The printed cover of a small robot has its screws to one side of the posts that must carry it. This part bridges the gap, once at the front and once at the rear, so 600 are needed a year.

Seen from above, in mm, with the posts on y = 0:

- Posts: 5 mm hexagons with M2.5 threads in their tops, at x = -22.5 and 8.5.
- Cover: two flat-ended bosses, 7 mm across, at (-8.5, 5) and (22.5, 5). An M2.5 screw comes down through one boss of each pair, not the same one front and rear, and reaches at least 5.6 mm past the boss's end.
- A printed pilot, 3.5 mm across and 3 mm long, points down at (0, 5) and must locate the cover.
- Load: 57 N downward, possibly all on one boss.
- The cover comes off often for service.

Frequent removal calls for metal threads, and the load needs a stiff arm, since the boss at x = 22.5 hangs 14 mm beyond the nearest post. A flat plate does both: 5052 aluminium, 4 mm thick, laser-cut, drilled and tapped, then tumbled.

The outline is the four-cornered figure through the post and screw centres, grown by 4.5 mm, which leaves at least 3 mm of metal round each of those holes. Through the post hole the section is 11.2 mm wide, so the stress is 57 x 14 / (11.2 x 4²/6) = 27 MPa, against a yield near 190.

Four millimetres also gives an M2.5 screw nearly nine threads and takes the whole 3 mm pilot. The pilot's hole is 4 mm, to allow for printing error. Both boss positions are tapped, so one plate serves front and rear. The post holes are 2.8 mm clearance.

CAD program (OpenSCAD, mm):

```openscad
// Shell bracket. Lies across two posts, which stand on y = 0; the same plate serves front and rear.

$fn = 96;

CLEARANCE = [[2, 2.2], [2.5, 2.8], [3, 3.2]];
POST_XS = [-22.5, 8.5];
POST_M = 2.5;
ROOF_HOLE_XS = [-8.5, 22.5];
ROOF_HOLE_Y = 5;
// a bracket on each pair of posts carries the shell and takes its screws
BRACKET_T = 4;
BRACKET_R = 4.5;
PILOT_D = 3.5;
PRINTED_PLAY = 0.5; // of the printed pilot in its hole

posts = [for (x = POST_XS) [x, 0]];
screws = [for (x = ROOF_HOLE_XS) [x, ROOF_HOLE_Y]];

module circles(places, d) {
    for (p = places) translate(p) circle(d = d);
}

module bracket() {
    linear_extrude(BRACKET_T)
        difference() {
            hull() circles(concat(posts, screws), 2 * BRACKET_R);
            circles(posts, lookup(POST_M, CLEARANCE));
            circles(screws, POST_M);
            circles([[0, ROOF_HOLE_Y]], PILOT_D + PRINTED_PLAY);
        }
}

bracket();
```
